A fitter sets the drive drum of a belt conveyor with one adjusting screw on each side of the bed. The datum is the drum-side face of the fixed block in which the screw turns.

- Block: 20 mm thick, bore 8.5 mm. The screw must stay in it, whether it pushes or pulls.
- Drum's plate: an M8 thread, 24 mm deep, in an edge that lies 45 mm from the datum toward the drum. The screw moves it 6 mm each way.
- Load: while the drum is being set, the belt presses the plate toward the block with 600 N. At work the plate is clamped to the bed.
- Bed: the screw's axis runs 6 mm outside the web. From the datum toward the drum, the web has a window 22 mm long and 40 mm high.
- Use: turned by an open spanner from outside, a few times in the conveyor's life, in dry wood dust.
- 200 pieces a year.

The spanner needs flats in the middle of the screw, as one end is in the plate and the other in the block. Turning it from 13 mm hexagon bar leaves those flats without any milling. Free-cutting steel 11SMnPb30 suits this and is zinc plated.

The hexagon is 7 mm long and also serves as the collar that pushes on the block. Its corners swing 7.5 mm from the axis, 1.5 mm past the web's face, so it sits beside the window.

Toward the drum the M8 end is 54 mm long. It enters the plate by 16 mm in the middle position, and by 10 to 22 mm over the travel. One turn moves the plate 1.25 mm. The 600 N put 600 / 32.8 = 18 MPa on the thread's core.

Toward the block an 8 mm journal passes through the bore. An E-clip 0.7 mm thick sits in a 5 mm groove, which is 0.8 mm wide and starts 20.2 mm from the collar. This leaves 20.2 + 0.8 - 0.7 - 20 = 0.3 mm of play. It carries load only when the drum is drawn back, as the belt's push goes through the collar.

The part in CadQuery (millimetres):

```python
"""Take-up spindle."""

import math
import cadquery as cq

HEX_AF = {4: 7, 5: 8, 6: 10, 8: 13, 10: 16}
E_CLIP = (5, 0.8, 0.7, 11)  # DIN 6799 5, with its outside diameter
EDGE = 0.5
SMALL_CORNER_R = 0.2
SPINDLE_CENTRE = 2.5
CENTRE_ANGLE = 60
SHAFT_LEAD = 1
PLATE_L = 200
SPINDLE_IN = 16
SPINDLE_HEX = 7
END_PLAY = 0.2
BLOCK_X = 245
BLOCK_SIZE = (20, 40, 16)
SPINDLE_THREAD = BLOCK_X - SPINDLE_HEX - PLATE_L + SPINDLE_IN


def other_end(points):
    return [(r, -z) for r, z in points]


def centre_depth(d):
    return d / 2 / math.tan(math.radians(CENTRE_ANGLE / 2))


def centre_hole(d, z):
    """In the lower end of a half section."""
    return [(0, z + centre_depth(d)), (d / 2, z)]


def rim(d, z, edge=EDGE):
    """The chamfered upper end of a round."""
    return [(d / 2 - edge, z), (d / 2, z - edge)]


SPINDLE_TIP, SPINDLE_GROOVE = -SPINDLE_HEX - SPINDLE_THREAD, BLOCK_SIZE[0] + END_PLAY
SPINDLE_END = SPINDLE_GROOVE + 3
COLLAR_FACE_R, COLLAR_R, COLLAR_BEVEL = HEX_AF[8] / 2 - 0.1, 0.6 * HEX_AF[8], 0.8
SPINDLE_SCREW = [*other_end(rim(8, -SPINDLE_TIP, SHAFT_LEAD)), (4, -SPINDLE_HEX),
                 (COLLAR_FACE_R, -SPINDLE_HEX), (COLLAR_R, COLLAR_BEVEL - SPINDLE_HEX)]
SPINDLE_JOURNAL = [*rim(8, SPINDLE_END), (4, 0), (COLLAR_FACE_R, 0), (COLLAR_R, -COLLAR_BEVEL)]


def make_take_up_spindle():
    """Turned from hexagon bar: M8, a collar for the spanner, and a journal that an E-clip keeps in the block."""
    collar_corners = cq.selectors.BoxSelector((-5, -5, -SPINDLE_HEX - 0.1), (5, 5, 0.1), boundingbox=True)
    spindle = (
        cq.Workplane("XZ")
        .polyline([*centre_hole(SPINDLE_CENTRE, SPINDLE_TIP), *SPINDLE_SCREW, *reversed(SPINDLE_JOURNAL), (0, SPINDLE_END)])
        .close()
        .revolve(360, (0, 0), (0, 1))
        .edges(collar_corners)
        .fillet(SMALL_CORNER_R)
    )
    hexagon = (
        cq.Workplane("XY", origin=(0, 0, SPINDLE_TIP))
        .polygon(6, HEX_AF[8], circumscribed=True)
        .extrude(SPINDLE_END - SPINDLE_TIP)
        .rotate((0, 0, 0), (0, 0, 1), 30)
    )
    groove = (
        cq.Workplane("XY", origin=(0, 0, SPINDLE_GROOVE))
        .circle(E_CLIP[3] / 2)
        .circle(E_CLIP[0] / 2)
        .extrude(E_CLIP[1])
    )
    return spindle.intersect(hexagon).cut(groove)


result = make_take_up_spindle()
```
